Each segment of an indoor snake robot needs an upright to carry its electronics and cool its motor drive, 20 a year. From the joint axis and the deck's top it stands on M4 at (48, ±29) and M3 at (15, ±30), round a 50 mm motor at x = 25.6 whose lead must get out forward, with its front face at x = 60 and its sides 80 mm apart; the front takes boards of 60 x 32 mm (M3 at y = ±26, z = 65) and 68 x 36 mm (±29.5, z = 26), and its back takes four transistors (M3 at ±7.6 and ±20.3, z = 25) and a thermistor (y = 1.3, z = 55), which plug into a 48 mm socket strip at z = 41. A wire saddle needs M3 on the left at x = 28, z = 10 and 36, a cable comb M3 on the right at x = 47, z = 17 and 35, a blocked motor heats it with about 18 W, and a hand may push its top forward with 200 N.

One bent sheet can be bracket and heat sink together. It is a channel of 3 mm 5052-H32, laser-cut and bent, with a front face, two cheeks and two inward feet. 5052 takes the 3 mm inside radius without cracking, and 3 mm gives M3 six threads.

The top is 91 mm above the deck. A 200 N push tips it about the feet's front edge and pulls each rear screw with 200 x 91 / (2 x 38) = 240 N. The cheeks narrow upward, where the bending falls off. Beside the motor the feet reach in to y = 26, 1 mm from it.

Both sides together give about 0.027 m² of surface. At 10 W/m²K and 40 K that sheds 11 W, less than the 18 W of a blocked motor, so the thermistor has to cut the current in a long stall. A 52 x 5 mm window lets the socket strip through, and the face ends 7 mm above the deck for the motor lead.

The part in OpenSCAD (millimetres):

```openscad
// Tower. Heights are from the floor; the deck's top is at z = 67.

$fn = 96;
eps = 0.01;

CLEARANCE = [[3, 3.4], [4, 4.5]];  // ISO 273 holes by thread
PLATE = 5;
WING_Z = 38;
GAP = 19;
WING_TOP = WING_Z + PLATE;
DECK_Z = WING_TOP + GAP;
DECK_TOP = DECK_Z + PLATE;
BODY_W = 80;  // width of deck and tower
FRONT_X = 60;  // the tower's face
DECK_SCREWS = [[48, 29], [48, -29]];
TOWER_TOP = 158;
CHEEK_TOP_X = 32;
CHEEK_FOOT_X = 10;
CHEEK_KNEE = 95;
TOWER_T = 3;
TOWER_R = 3;
TOWER_SLOT = 7;  // under its face, for the motor's lead
FOOT_X = 53;
FOOT_Y = 26;
FOOT_EAR_Y = 23;
FOOT_EAR_X = 43;
FOOT_SLANT = 6;
TOWER_SCREWS = [[15, 30], [15, -30]];  // rear of the feet; the deck screws hold their front
WINDOW_L = 52;  // for the transistors' socket
WINDOW_W = 5;
RELAY_BOARD_Z = 132;
RELAY_BOARD_HOLES = 52;
SERVO_BOARD_Z = 93;
SERVO_BOARD_HOLES = 59;
TRANSISTORS = [-20.32, -7.62, 7.62, 20.32];
LEG_PITCH = 2.54;
LEG_ROW = 15;
LEG_REACH = 16;
NTC_Y = LEG_PITCH / 2;
NTC_REACH = 14;
NTC_Z = SERVO_BOARD_Z + LEG_ROW + NTC_REACH;
TRANSISTOR_Z = SERVO_BOARD_Z + LEG_ROW - LEG_REACH;
SINK_SCREWS = [for (y = TRANSISTORS) [y, TRANSISTOR_Z], [NTC_Y, NTC_Z]];
BOARD_SCREWS = [
    for (board = [[RELAY_BOARD_HOLES, RELAY_BOARD_Z], [SERVO_BOARD_HOLES, SERVO_BOARD_Z]], side = [1, -1])
        [side * board[0] / 2, board[1]]
];
SADDLE_X = 28;
SADDLE_Z = 90;
HOLDER_HOLES = 26;
SADDLE_SCREWS = [for (side = [1, -1]) [0, side * HOLDER_HOLES / 2]];
COMB_SCREWS = [[47, SERVO_BOARD_Z + 9], [47, SERVO_BOARD_Z - 9]];

bend_top = DECK_TOP + TOWER_T + TOWER_R;
face_bottom = DECK_TOP + TOWER_SLOT;

// The corners of an outline that is symmetric about x, from those of its left half.
function both_sides(half) = concat(half, [for (i = [len(half) - 1 : -1 : 0]) [half[i][0], -half[i][1]]]);

// The cheek's free edge as [x, z], from its top down to the foot's bend.
cheek_corners = [[CHEEK_TOP_X, TOWER_TOP], [CHEEK_FOOT_X, CHEEK_KNEE], [CHEEK_FOOT_X, bend_top]];

// The left foot's free edge as [x, y], from the rear to the front.
foot_corners = [
    [CHEEK_FOOT_X - eps, FOOT_Y],
    [FOOT_EAR_X - FOOT_SLANT, FOOT_Y],
    [FOOT_EAR_X, FOOT_EAR_Y],
    [FOOT_X + eps, FOOT_EAR_Y]
];

module rounded_rectangle(x, y, r) {
    offset(r = r) square([x - 2 * r, y - 2 * r], center = true);
}

// A bent sheet's closed section, from its outer size.
module sheet_ring(x, y) {
    difference() {
        rounded_rectangle(x, y, TOWER_R + TOWER_T);
        rounded_rectangle(x - 2 * TOWER_T, y - 2 * TOWER_T, TOWER_R);
    }
}

module face_and_cheeks() {
    intersection() {
        translate([0, 0, bend_top])
            linear_extrude(TOWER_TOP - bend_top)
                sheet_ring(2 * FRONT_X, BODY_W);
        rotate([90, 0, 0])
            linear_extrude(2 * BODY_W, center = true)
                polygon(concat(cheek_corners, [
                    [FOOT_X, bend_top], [FOOT_X, face_bottom],
                    [FRONT_X, face_bottom], [FRONT_X, TOWER_TOP]
                ]));
    }
}

module feet() {
    difference() {
        translate([CHEEK_FOOT_X, 0, 0])
            rotate([90, 0, 90])
                linear_extrude(FOOT_X - CHEEK_FOOT_X)
                    difference() {
                        translate([0, DECK_TOP + BODY_W / 2]) sheet_ring(BODY_W, BODY_W);
                        // The feet run eps into the cheeks.
                        translate([-BODY_W, bend_top + eps]) square(2 * BODY_W);
                    }
        linear_extrude(bend_top) polygon(both_sides(foot_corners));
        for (p = DECK_SCREWS)
            translate(p) cylinder(d = lookup(4, CLEARANCE), h = bend_top);
        for (p = TOWER_SCREWS)
            translate(p) cylinder(d = lookup(3, CLEARANCE), h = bend_top);
    }
}

module face_openings() {
    translate([0, SERVO_BOARD_Z + LEG_ROW])
        hull()
            for (side = [1, -1])
                translate([side * (WINDOW_L - WINDOW_W) / 2, 0]) circle(d = WINDOW_W);
    for (p = concat(BOARD_SCREWS, SINK_SCREWS))
        translate(p) circle(d = 3);
}

// A screw's hole through a cheek, along y from the cheek's low side.
module cheek_hole(x, y, z) {
    translate([x, y - eps, z])
        rotate([-90, 0, 0])
            cylinder(d = 3, h = TOWER_T + 2 * eps);
}

difference() {
    union() {
        face_and_cheeks();
        feet();
    }
    translate([FRONT_X - TOWER_T - eps, 0, 0])
        rotate([90, 0, 90])
            linear_extrude(TOWER_T + 2 * eps)
                face_openings();
    for (p = SADDLE_SCREWS)
        cheek_hole(SADDLE_X - p[0], BODY_W / 2 - TOWER_T, SADDLE_Z + p[1]);
    for (p = COMB_SCREWS)
        cheek_hole(p[0], -BODY_W / 2, p[1]);
}
```
